Eight posts hold two quadcopter plates 20 mm apart. An M3 screw enters each end by 5 to 6.5 mm, tightened to about 0.6 N·m, which pulls with some 1,000 N. Soft mounts are pushed over the posts and must not slip round, and a post has to stay still while its second screw is driven. They fly, outdoors, so they should be light and not rust. That makes 2,400 a year.

Aluminium 6061-T6 bar of 5 mm leaves a 1 mm wall round an M3 thread. The screw's 1,000 N on the chamfered end face, about 10 mm², gives roughly 100 MPa, well below the alloy's yield of about 275.

The post is 20 mm long, which sets the gap between the plates. A 2.5 mm hole runs right through, so one drilling serves both threads. Each is tapped 8 mm deep, more than the longest screw needs. The 0.2 mm chamfers take off the burr and help the soft mounts on.

A rolled knurl between plain 2 mm ends lets fingers and the soft sleeves hold the post against the driver. All of it is turned from bar, then anodised against the weather.

The model, in build123d:

```python
"""Standoff. Drawn smooth: the knurl between its plain 2 mm ends, by which fingers and the soft sleeves hold it against the driver, is rolled on and not modelled."""

from build123d import *

BAY_H = 20
M3 = 3
M3_CORE = 2.5
POST_D = 5
POST_THREAD, POST_CHAMFER = 8, 0.2

with BuildPart() as post:
    Cylinder(POST_D / 2, BAY_H, align=(Align.CENTER, Align.CENTER, Align.MIN))
    chamfer(post.edges().filter_by(GeomType.CIRCLE), POST_CHAMFER)
    Hole(M3_CORE / 2)
    with Locations((0, 0, POST_THREAD), (0, 0, BAY_H)):
        Hole(M3 / 2, POST_THREAD)

result = post.part
```
